- Front housing for a mower's camera and its ring of white lamps, on a flat, upright chassis wall.
- Datum: the wall's outer face at the lens axis; z outward.
- On the wall: a lamp board, 130 × 40 mm, 1.6 mm thick, with 20 LEDs. In each quarter they sit at (61, 6.5), (49, 17), (35, 17), (21, 17) and (7, 17).
- Lens: 14 mm across, reaching z 10. Its camera hangs behind the board on two M3 screws at (±12, 0), whose heads, 5.6 mm across, reach z 4.
- Wall and board have clearance holes for 3.5 mm screws at (±44, 0), driven from inside; 8.4 mm of screw stands beyond the board.
- Seal: a foam ring 142 × 50 mm, corners 20, 4 mm wide, 3 mm thick, to be squeezed to 2 mm.
- Carries a light ring, 128 × 40 mm, and the window inside it, both bonded on.
- Room: a shell opening of 164 × 74 mm round it, which moves 10 mm sideways.
- Sun, rain, hose jets. 8,000 a year.

Stray lamp light in the lens would blind the camera, so the bezel is moulded in black ASA and each LED shines through its own 4 mm hole. The lens has a 16 mm hole in the same plate, which is 2.5 mm thick and starts at z 8.

Separate holes alone don't keep the lamps out of the lens: with no wall between them, both share one open chamber, 6.4 mm high between board and plate, and light leaves it through the 1 mm gap round the lens, where the window throws some of it back. So the plate has an oval collar round the lens and the camera's screw heads, 32 × 18 mm inside with a 1.2 mm wall. It reaches down to z 1.8. The 0.2 mm left above the board lets the bosses land first, and little light passes it.

The body follows the foam ring, 142 × 50 mm, with 3.2 mm walls that press on it. That leaves 11 mm to the shell's opening at each end, against its 10 mm of movement. Two bosses reach down to z 1.6 and land on the lamp board. They clamp the board, and stop the rim at z 2, so the foam gets its 1 mm of squeeze whatever the screw torque. Their pilots run on through the plate to give the screws 8.9 mm; the bonded window covers the ends.

In front, a recess 3.5 mm deep takes light ring and window. Walls draw at 3° to 4°, the collar at 0.5°, and everything opens to front or back, so the tool needs no slides.

CAD program (CadQuery, mm):

```python
"""Camera bezel."""

import math
import cadquery as cq

BOSS = 7.2
PILOT = 2.8


def contour(plane, size, grow=0.0):
    """A closed rounded rectangle (width, length, radius), moved outward by grow."""
    u, v, r = size[0] / 2 + grow, size[1] / 2 + grow, size[2] + grow
    return (
        plane.moveTo(r - u, -v)
        .lineTo(u - r, -v)
        .tangentArcPoint((u, r - v), relative=False)
        .lineTo(u, v - r)
        .tangentArcPoint((u - r, v), relative=False)
        .lineTo(r - u, v)
        .tangentArcPoint((-u, v - r), relative=False)
        .lineTo(-u, r - v)
        .tangentArcPoint((r - u, -v), relative=False)
        .close()
    )


def prism(size, start, end, grow=0.0, draft=0.0):
    """The outline, drawn from start to end along z; it narrows by the draft on the way."""
    foot = contour(cq.Workplane("XY", origin=(0, 0, start)), size, grow)
    narrowed = grow - abs(end - start) * math.tan(math.radians(draft))
    return contour(foot.workplane(offset=end - start), size, narrowed).loft(ruled=True)


def pegs(places, d, start, end, draft):
    """Round bosses or holes, d across at start; they narrow by the draft towards end."""
    length = end - start
    cone = cq.Solid.makeCone(d / 2, d / 2 - length * math.tan(math.radians(draft)), length)
    return (
        cq.Workplane("XY", origin=(0, 0, start))
        .pushPoints(places)
        .eachpoint(lambda loc: cone.moved(loc), True)
    )


def pairs(places):
    """Each place, and its twin on the left."""
    return [(side * x, y) for x, y in places for side in (1, -1)]


GASKET_GAP = 2
BOARD = 1.6
FRONT_LAMP_SCREW = 44
BEZEL, BEZEL_PLATE, BEZEL_TOP = (142, 50, 20), (8, 10.5), 14
LIGHT_RING = (128, 40, 15)
LED_STRING = [(61, 6.5), *((x, 17) for x in range(49, 0, -14))]  # one in each quarter of the ring
FRONT_LEDS = pairs([(x, side * y) for x, y in LED_STRING for side in (1, -1)])
LENS_HOLE = 16
LENS_COLLAR, COLLAR_WALL, COLLAR_Z = (32, 18, 8), 1.2, 1.8  # inside, wall, and foot just clear of the board; it keeps the lamps' light from the lens

screws = pairs([(FRONT_LAMP_SCREW, 0)])
plate_thickness = BEZEL_PLATE[1] - BEZEL_PLATE[0]

collar = prism(LENS_COLLAR, BEZEL_PLATE[0] + 1, COLLAR_Z, COLLAR_WALL, 0.5).cut(
    prism(LENS_COLLAR, BEZEL_PLATE[0] + 1, COLLAR_Z, 0, -0.5)
)
lens_hole = cq.Workplane("XY", origin=(0, 0, BEZEL_PLATE[0])).circle(LENS_HOLE / 2).extrude(plate_thickness)
led_holes = (
    cq.Workplane("XY", origin=(0, 0, BEZEL_PLATE[0]))
    .pushPoints(FRONT_LEDS)
    .circle(4 / 2)
    .extrude(plate_thickness)
)

bezel = (
    prism(BEZEL, GASKET_GAP, BEZEL_TOP, draft=4)
    .cut(prism(BEZEL, GASKET_GAP, BEZEL_PLATE[0], -3.2, 4))
    .cut(prism(LIGHT_RING, BEZEL_PLATE[1], BEZEL_TOP, 2.2, -3))
    .union(pegs(screws, BOSS, BOARD, BEZEL_PLATE[0] + 1, -0.5))
    .union(collar)
    .cut(pegs(screws, PILOT, BOARD, BEZEL_PLATE[1], 0.5))
    .cut(lens_hole)
    .cut(led_holes)
)

result = bezel
```
